This covers the rear of a rover's body, behind a solar deck that sheds rain onto it. One is needed. Distances are forward from the rear wall's outer face and sideways from the centre line.

- Body: 700 mm wide, open ahead of the roof.
- Deck: rear edge at 284 mm, underside 50 mm above the frame.
- Frame top, for ST3.5 screws: side rails at 339 mm either way, screwed at 11, 120 and 268 mm; inner beams at 90 mm either way, screwed at 11 and 268 mm.
- Mast: 106 mm tube, axis at 220 mm, folds forward through the roof. Leave 25 mm round it for fingers; a separate rubber apron closes that room.
- Rod antenna: 16 mm stem at 145 mm, 300 mm to the near side. Satellite receiver: 12 mm stem at 148 mm, 247 mm to the near side. A plate below spreads their load.
- Water must not run forward into the body.

Rain drops off the deck 284 mm ahead of the rear wall, so the roof has to reach further. It runs to 306 mm, 22 mm under the deck, and turns up there in a lip that stands 11 mm above the sheet. That leaves plenty of height for the deck.

The frame and the plate under the antennas carry the loads, so 1 mm 5052 is enough. It is cut by laser and takes one fold, with a 1.5 mm inside radius, so no tool is made for it.

The mast needs 106 + 2 × 25 = 156 mm. The slot is round behind the mast and runs out through the front edge, because the tube falls forward. It interrupts the lip, and the apron closes only the room beside and behind the tube, so on their own they would let water in at the middle. The deck's edge would drip 284 − (220 + 53) = 11 mm ahead of the tube, into a gap at least 106 mm wide, and water on the sheet could run in over the slot's edge. The deck's designer is therefore asked for a strip on the middle of its rear edge, 200 mm long, 2 mm thick and standing 5 mm above the deck's top, which sends the drip to either side of the slot and stays 11 − 2 = 9 mm clear of the tube. The apron's designer is asked for a rubber kerb round the slot, 6 mm wide and 11 mm high, from one end of the lip to the other. It begins at the slot's edge, so it reaches 156 / 2 + 6 = 84 mm from the centre line, short of the screws at 90 mm and of the drip at 100 mm. Its ends run on past the apron, down to the sheet, and are bonded to the back of the lip. Strip and kerb must both be added before the roof is made: the model below has neither, and without them the middle lets water in. Rain that falls straight inside the kerb, on about 2 dm² with the tube, still gets in round the tube, so what lies below has to bear drips. Ten 4 mm holes take the screws, and two of 16.2 and 12.2 mm the antennas.

The model, in CadQuery:

```python
"""Roof. Takes the water that runs off the deck; the lip keeps it out of the body, except at the mast's slot, which still needs a kerb on the apron and a strip on the deck.

x = 600 is the rear wall's outer face, -x leads forward and -y to the near side; z = 0 is the frame's top.
"""

import cadquery as cq

REAR = 600
HALF_WIDTH = 350
WALL_T = 1
FRONT_Y = 100  # from the centre line to the inner beams' outer faces
ROOF_FRONT, ROOF_EDGE, ROOF_LIP = 322, 294, 12  # the roof runs on past its frame, under the deck's drip edge, and ends in a lip
ROOF_SLOT = 156
TUBE = 20
FRAME_Y = HALF_WIDTH - WALL_T
FRAME_REAR = REAR - WALL_T
RAIL_Y = FRAME_Y - TUBE / 2
TAIL_X = FRAME_REAR - TUBE / 2
BEAM_Y = FRONT_Y - TUBE / 2  # the middle of each inner beam
ROOF_BAR_X = ROOF_FRONT + TUBE / 2
SHEET_R = 1.5
PASS = 4
ROOF_SCREW_X = (ROOF_BAR_X, 480, TAIL_X)
ROOF_SCREWS = [(x, side * RAIL_Y) for x in ROOF_SCREW_X for side in (-1, 1)] + [(x, side * BEAM_Y) for x in (ROOF_BAR_X, TAIL_X) for side in (-1, 1)]
MAST_X = 380
ANTENNA_AT = (455, -300)
ANTENNA_HOLE = 16
PUCK_AT = (452, -247)
PUCK_HOLE = 12


def mast_slot(width):
    """Round behind the mast, and open toward the nose."""
    return cq.Workplane("XY").moveTo(ROOF_EDGE, 0).slot2D(2 * (MAST_X - ROOF_EDGE) + width, width)


bend = SHEET_R + WALL_T
roof = (
    cq.Workplane("XZ")
    .moveTo(ROOF_EDGE, ROOF_LIP)
    .lineTo(ROOF_EDGE, bend)
    .tangentArcPoint((ROOF_EDGE + bend, 0), relative=False)
    .lineTo(REAR, 0)
    .lineTo(REAR, WALL_T)
    .lineTo(ROOF_EDGE + bend, WALL_T)
    .tangentArcPoint((ROOF_EDGE + WALL_T, bend), relative=False)
    .lineTo(ROOF_EDGE + WALL_T, ROOF_LIP)
    .close()
    .extrude(HALF_WIDTH, both=True)
)

roof = roof.cut(mast_slot(ROOF_SLOT).extrude(ROOF_LIP))
for places, d in ((ROOF_SCREWS, PASS), ([ANTENNA_AT], ANTENNA_HOLE + 0.2), ([PUCK_AT], PUCK_HOLE + 0.2)):
    roof = roof.cut(cq.Workplane("XY").pushPoints(places).circle(d / 2).extrude(ROOF_LIP))

result = roof
```
